- Job: backbone of a fanless processor heatsink. It carries fins on one face, heat pipes and a cover plate on the other, and the clamp load.
- Datum: centre of the frame, x across, y along. Room 80 x 110 mm.
- Clamp: captive nuts with 5.7 mm shanks at (±34.5, 0) each press on the fin side with 650 N. The processor pushes back with 1300 N in the middle. The nuts have 4.2 mm between washer and 7 mm flared end, of which at least 2 mm must stay free as float.
- Bushes with 7.3 mm spigots at (34.5, -49) and (-34.5, 49).
- At (34.5, 48.3) and (-34.5, -48.3) a plastic guide and hook pass through, 6.6 mm wide and 8.8 mm along y. The hook's 1 mm barb catches the outer edge. Two more hooks, 4 mm wide, grip the frame's ends, with their inner faces at (33, -54.2) and (-33, 54.2).
- Four flattened pipes, 8.3 x 2.5 x 80 mm. Straight middles at y = ±9 (24 long) and ±23 (20 long), then 45° bends of 18 mm radius away from the centre.
- Cover plate: copper, 1 mm thick, 77.8 x 107.8 mm, cut back round the middle nuts and at the four corners, where it ends at 42.5 mm (oblong holes) or 44.8 mm (bushes) from the centre along y.
- Pipes, bushes, fins and cover plate are soldered on. 50,000 a year.

The frame must bend little between two nuts 69 mm apart while four pipes are sunk into it. I use 6061-T6, 3.5 mm thick, 78 x 108 mm. The beds are 2.6 mm deep and 9 mm wide, which leaves room for solder and for the pipes' bends to vary. Under them 0.9 mm remains. The middle bar is 9 mm wide and runs from nut to nut, but it can't bear the clamp load alone: 650 N x 34.5 mm = 22.4 N·m would stress its 9 x 3.5 mm section to about 1200 MPa, and 6061-T6 yields at about 275 MPa. The whole 108 mm width must share the load, tied together by the soldered pipes and cover plate. If it shares evenly, frame and plate together bend about 0.13 mm, with about 60 MPa in the aluminium; the frame without the plate would bend about 0.4 mm. So the plate's solder joint carries load, and must be sound over the bars as well as over the pipes.

Open recesses take the nuts' flared ends and leave a 2.1 mm floor as seat, so the nuts float 2.1 mm. V grooves 0.7 mm deep vent the beds towards the corners, so that air and flux can leave during soldering.

The blank is cut from 4 mm plate, then faced, which makes bed depth independent of the plate. The 7.4 mm bush holes come within 0.8 mm of the edge, too close to punch, so all holes are machined. The oblong holes are 7.4 x 9.6 mm with a 0.3 mm lead-in for the plastic hooks. Nickel plating takes the solder.

The model, in FreeCAD:

```python
"""Base frame. z = 0 lies on the fin side, and the pipes' side is up."""

import FreeCAD as App
import Part
from FreeCAD import Vector
from math import cos, radians, sin

BASE_W, BASE_L = 78, 108
FRAME_T = 3.5
STUD_X = 34.5
STUD_Y = 49
MIDDLE_STUDS = [(-STUD_X, 0), (STUD_X, 0)]
CORNER_STUDS = [(STUD_X, -STUD_Y), (-STUD_X, STUD_Y)]
POST_CORNER_R = 1
NUT_CORNER_R = 2
RECESS_R, RECESS_FLOOR = 4.2, 2.1  # the floor bears a middle nut's spring load
NUT_HOLE, BUSH_HOLE = 6, 7.4  # the nuts float sideways to find their studs
SLOT_W, SLOT_L, SLOT_R, SLOT_Y, SLOT_LEAD = 7.4, 9.6, 2.7, 48.3, 0.3  # oblong holes for the plastic guides and hooks
PIPE_W = 8.3
PIPE_L = 80
PIPE_R = 18
PIPE_ANGLE = 45
INNER_PIPE, OUTER_PIPE = (9, 24), (23, 20)  # y and length of the straight middle
BED_W, BED_DEPTH, BED_L = 9, 2.6, PIPE_L + 1.5  # room for a pipe that is 0.05 thicker, 1 longer and bent 1 degree off
VENT_DEPTH, VENT_EXIT = 0.7, (37.6, 45.2)  # V grooves lead air and flux from the beds' ends out past the plate's corners


def upright_edges(shape):
    return [e for e in shape.Edges if e.BoundBox.ZLength > FRAME_T / 2]


def pipe_leg(middle, length):
    """The length of a pipe's slanted legs, up to the middle of its round ends."""
    return (length - PIPE_W - middle) / 2 - PIPE_R * radians(PIPE_ANGLE)


def pipe_point(y, middle, angle, along=0, out=0):
    """A point at an angle of the right bend, then along the tangent, and out from the pipe's centre line."""
    a, r = radians(angle), PIPE_R + out
    return (middle / 2 + r * sin(a) + along * cos(a), y + PIPE_R - r * cos(a) + along * sin(a))


def bed(y, middle):
    leg, half = pipe_leg(middle, BED_L), BED_W / 2
    floor = FRAME_T - BED_DEPTH

    def at(angle, along, out):
        return Vector(*pipe_point(y, middle, angle, along, out), floor)

    low_start, low_end = Vector(0, y - half, floor), Vector(middle / 2, y - half, floor)
    high_start, high_end = Vector(0, y + half, floor), Vector(middle / 2, y + half, floor)
    outline = [
        Part.LineSegment(low_start, low_end),
        Part.Arc(low_end, at(PIPE_ANGLE / 2, 0, half), at(PIPE_ANGLE, 0, half)),
        Part.LineSegment(at(PIPE_ANGLE, 0, half), at(PIPE_ANGLE, leg, half)),
        Part.Arc(at(PIPE_ANGLE, leg, half), at(PIPE_ANGLE, leg + half, 0), at(PIPE_ANGLE, leg, -half)),
        Part.LineSegment(at(PIPE_ANGLE, leg, -half), at(PIPE_ANGLE, 0, -half)),
        Part.Arc(at(PIPE_ANGLE, 0, -half), at(PIPE_ANGLE / 2, 0, -half), high_end),
        Part.LineSegment(high_end, high_start),
        Part.LineSegment(high_start, low_start),
    ]
    right = Part.Face(Part.Wire([c.toShape() for c in outline])).extrude(Vector(0, 0, BED_DEPTH))
    return right.fuse(right.mirror(Vector(0, 0, 0), Vector(1, 0, 0))).removeSplitter()


def vent_path(side):
    """From the inner bed's end through the outer bed's end to the corner."""
    ends = [pipe_point(y, middle, PIPE_ANGLE, pipe_leg(middle, BED_L)) for y, middle in (INNER_PIPE, OUTER_PIPE)]
    return [Vector(side * x, y, FRAME_T) for x, y in (*ends, VENT_EXIT)]


def vent(side):
    path = vent_path(side)
    up = Vector(0, 0, VENT_DEPTH)
    legs = []
    for start, end in zip(path, path[1:]):
        across = (end - start).cross(Vector(0, 0, 1)).normalize() * VENT_DEPTH
        section = Part.makePolygon([start + up, start + across, start - up, start - across, start + up])
        legs.append(Part.Face(section).extrude(end - start))
    tip = Part.makeCone(0, VENT_DEPTH, VENT_DEPTH, path[-1] - up, Vector(0, 0, 1))
    return legs[0].fuse(legs[1]).fuse(tip).removeSplitter()


frame = Part.makeBox(BASE_W, BASE_L, FRAME_T, Vector(-BASE_W / 2, -BASE_L / 2, 0))
post_corners = [e for e in upright_edges(frame) if e.CenterOfMass.x * e.CenterOfMass.y > 0]
frame = frame.makeFillet(POST_CORNER_R, post_corners)
nut_corners = [e for e in upright_edges(frame) if e.CenterOfMass.x * e.CenterOfMass.y < 0]
frame = frame.makeFillet(NUT_CORNER_R, nut_corners)
for studs, hole in ((MIDDLE_STUDS, NUT_HOLE), (CORNER_STUDS, BUSH_HOLE)):
    for x, y in studs:
        frame = frame.cut(Part.makeCylinder(hole / 2, FRAME_T, Vector(x, y, 0)))

slot_places = [(STUD_X, SLOT_Y), (-STUD_X, -SLOT_Y)]
for x, y in slot_places:
    slot = Part.makeBox(SLOT_W, SLOT_L, FRAME_T, Vector(x - SLOT_W / 2, y - SLOT_L / 2, 0))
    frame = frame.cut(slot.makeFillet(SLOT_R, upright_edges(slot)))
for x, y in slot_places:
    rim = App.BoundBox(
        x - SLOT_W / 2 - 0.1, y - SLOT_L / 2 - 0.1, FRAME_T - 0.1,
        x + SLOT_W / 2 + 0.1, y + SLOT_L / 2 + 0.1, FRAME_T + 0.1,
    )
    frame = frame.makeChamfer(SLOT_LEAD, [e for e in frame.Edges if rim.isInside(e.CenterOfMass)])

# open recesses for the middle nuts' flared ends
recess = Part.makeCylinder(RECESS_R, FRAME_T, Vector(STUD_X, 0, RECESS_FLOOR)).fuse(
    Part.makeBox(BASE_W - 2 * STUD_X, 2 * RECESS_R, FRAME_T, Vector(STUD_X, -RECESS_R, RECESS_FLOOR))
)
frame = frame.cut(recess).cut(recess.rotated(Vector(0, 0, 0), Vector(0, 0, 1), 180)).removeSplitter()

# beds of the heat pipes
for tool in (bed(*INNER_PIPE), bed(*OUTER_PIPE), vent(-1), vent(1)):
    frame = frame.cut(tool).cut(tool.rotated(Vector(0, 0, 0), Vector(0, 0, 1), 180))

result = frame.removeSplitter()
Part.show(result)
```
